Design the piece that carries the charging contacts and rear safety edges of a patrol robot. Sizes are from the robot's centre and the floor.

- The chassis floor's underside is 60 mm up and ends 225 behind centre. It has four M6 threads 203 behind, at 40 and 115 either side.
- The contact block, 42 long and 110 wide, stands 60 mm up, its middle 309 behind. Two M5 threads in its underside lie 45 either side.
- Two stick-on safety edges need upright backing 325 behind, from 66 to 88 mm up and from 64 to 170 either side. The dock's nose comes in between.
- Each edge's 3 mm lead rises 257 behind, 128 out.
- Sensor beams, 6 mm thick, cross this level 263 to 273 behind, 168 to 173 out.

Somebody will step on the block: allow 700 N at its rear end, 330 behind. Stay 50 mm above the floor. Wet yards; 100 a year.

The footstep decides the thickness. From the screw line to the block's end is 127 mm, so the moment is 700 x 0.127 = 89 N m. Across the four holes 258 mm of width remains. At 4 mm thick that gives 129 MPa, against a yield near 190 for 5052-H32; at 3 mm it would be 230.

One laser-cut and bent sheet does the whole job. It laps 65 mm under the chassis floor, so its front edge props against the floor while the screws hold it up. Two flanges turn up to 88 mm above the floor and back the safety edges over their full 106 mm. Between them a flat tongue, 116 wide, carries the block; 6 mm gaps separate it from the bends.

The plate is 284 wide at the front and flares to 340 only toward the flanges, which leaves the sensor beams free. The leads pass through 12 mm holes. The underside is 56 mm above the floor. It is powder coated against the wet.

The model, in build123d:

```python
"""Rear plate. It laps far under the tub's floor, carries the contact block on a tongue, and has a flange on each side for a safety edge.

The origin is at the robot's centre in plan, with x ahead, so places behind it are negative; z counts from the plate's underside, 56 above the floor."""

from math import hypot, radians, tan
from typing import NamedTuple
from build123d import *

DOWN = (Align.CENTER, Align.CENTER, Align.MAX)
SIDES = (-1, 1)
FLIP = Rot(180, 0, 0)
PITCH = {3: 0.5, 4: 0.7, 5: 0.8, 6: 1.0, 8: 1.25, 16: 2.0, 20: 1.0}  # M20 has the fine pitch
CLEAR = {3: 3.4, 4: 4.5, 5: 5.5, 6: 6.6}
DRILL_POINT = 118
TUB_L = 450
TUB_Z = 60
APRON_T = 3
APRON_SCREW_X = 203
APRON_SCREW_Y = (-115, -40, 40, 115)
REAR_PLATE_T, REAR_PLATE_START, REAR_PLATE_W, REAR_PLATE_END, REAR_FLANGE_X, REAR_FLANGE_Y = 4, 160, 284, 330, 325, (64, 170)
BLOCK = (42, 110, 37)
BUMPER_Z = 66
BUMPER_H = 22
EDGE_LEAD_AT, LEAD_GROMMET = (257, 128), (8, 3.2, 12, 10)  # where a safety edge's lead rises through the plate; of the second set only the 12 is used, as the hole's diameter


class Holes(NamedTuple):
    """A set of like holes; each place lies in the mouth, with +z pointing out."""

    places: list
    d: float
    depth: float
    tapped: bool = False
    blind: bool = False
    reamed: bool = False
    sink: float = 0

    @property
    def core(self):
        return self.d - PITCH[self.d] if self.tapped else round(self.d - (0.1 if self.d < 6 else 0.3), 1) if self.reamed else self.d

    @property
    def drilled(self):
        return self.depth + (2 * PITCH[self.d] if self.tapped and self.blind else 1 if self.reamed and self.blind else 0)


def deeper(places, depth):
    return [place * Pos(0, 0, -depth) for place in places]


def seen_from(frame, places):
    return [frame.inverse() * place for place in places]


def each(frames, places):
    return [frame * place for frame in frames for place in places]


def drill(*sets):
    """Cuts sets of holes from the part that is being built."""
    for holes in sets:
        with Locations(*holes.places):
            Cylinder(holes.d / 2, holes.depth, align=DOWN, mode=Mode.SUBTRACT)
            if holes.blind:
                point = holes.core / 2 / tan(radians(DRILL_POINT / 2))
                add(turned([(0, -holes.drilled - point), (holes.core, -holes.drilled), (holes.core, 0), (0, 0)]), mode=Mode.SUBTRACT)
            if holes.sink:
                Cone(holes.d / 2, holes.sink / 2, (holes.sink - holes.d) / 2, align=DOWN, mode=Mode.SUBTRACT)


def outline(corners, plane=Plane.XY):
    """A sketch through corners (x, y) or (x, y, radius)."""
    area = sum(a[0] * b[1] - b[0] * a[1] for a, b in zip(corners, [*corners[1:], corners[0]]))
    with BuildSketch() as sketch:
        Polygon(*[corner[:2] for corner in corners[:: 1 if area > 0 else -1]], align=None)
        for x, y, *radius in corners:
            if any(radius):
                fillet(sketch.vertices().sort_by_distance((x, y, 0))[0], radius[0])
    return plane * sketch.sketch


def chamfered(profile):
    """A turned profile of (diameter, z) or (diameter, z, chamfer), with its chamfers worked in."""
    points = []
    for before, (d, z, *size), after in zip([profile[-1], *profile], profile, [*profile[1:], profile[0]]):
        for other in (before, after) if size else ():
            share = size[0] / hypot((other[0] - d) / 2, other[1] - z)
            points.append((d + (other[0] - d) * share, z + (other[1] - z) * share))
        points += [] if size else [(d, z)]
    return points


def half_section(profile):
    return outline([(d / 2, z) for d, z in chamfered(profile)], Plane.XZ)


def turned(profile):
    with BuildPart() as body:
        revolve(half_section(profile), Axis.Z)
    return body.part


def folded(line, t, plane=Plane.XY):
    """The section of a sheet of thickness t that lies left of the line, bent to an inner radius of t."""
    points = [Vector(*p) for p in line]
    ways = [(b - a).normalized() for a, b in zip(points, points[1:])]
    right, left = [], []
    for point, a, b in zip(points, [ways[0], *ways], [*ways, ways[-1]]):
        turn = a.cross(b).Z
        other = point + Vector(-a.Y - b.Y, a.X + b.X) * (t / (1 + a.dot(b)))
        radii = (0, 0) if abs(turn) < 1e-6 else (2 * t, t) if turn > 0 else (t, 2 * t)
        right.append((point.X, point.Y, radii[0]))
        left.append((other.X, other.Y, radii[1]))
    return outline(right + left[::-1], plane)


TUB = Pos(0, 0, TUB_Z)
REAR_PLATE = Pos(0, 0, TUB_Z - REAR_PLATE_T)
BLOCK_PLACE = Pos(BLOCK[0] / 2 - REAR_PLATE_END, 0, TUB_Z)
APRON_SEATS = [TUB * Pos(end * APRON_SCREW_X, y) * FLIP for end in (1, -1) for y in APRON_SCREW_Y]
APRON_SCREWS = deeper(APRON_SEATS[:4], -APRON_T) + deeper(APRON_SEATS[4:], -REAR_PLATE_T)
BLOCK_FEET = [Pos(0, side * (BLOCK[1] / 2 - 10)) * FLIP for side in SIDES]
BLOCK_SCREWS = deeper(each([BLOCK_PLACE], BLOCK_FEET), -REAR_PLATE_T)

(inner, outer), root, tongue = REAR_FLANGE_Y, 3 * REAR_PLATE_T - REAR_FLANGE_X, BLOCK[1] / 2 + 3
half = [(-REAR_PLATE_START, REAR_PLATE_W / 2, 5), (-TUB_L / 2 - 20, REAR_PLATE_W / 2, 30), (root + REAR_PLATE_T, outer), (root, outer), (root, tongue), (-REAR_PLATE_END, tongue, 3)]
flange = folded([(-REAR_FLANGE_X, BUMPER_Z + BUMPER_H - REAR_PLATE.position.Z), (-REAR_FLANGE_X, 0), (root, 0)], REAR_PLATE_T, Plane.XZ)
with BuildPart() as plate:
    extrude(outline([*half, *[(x, -y, *radius) for x, y, *radius in half[::-1]]]), amount=REAR_PLATE_T)
    for side in SIDES:
        extrude(Pos(0, side * (inner + outer) / 2) * flange, amount=(outer - inner) / 2, both=True)
    drill(
        Holes(seen_from(REAR_PLATE, APRON_SCREWS[4:]), CLEAR[6], REAR_PLATE_T), Holes(seen_from(REAR_PLATE, BLOCK_SCREWS), CLEAR[5], REAR_PLATE_T),
        Holes([Pos(-EDGE_LEAD_AT[0], side * EDGE_LEAD_AT[1], REAR_PLATE_T) for side in SIDES], LEAD_GROMMET[2], REAR_PLATE_T),
    )

result = plate.part
```
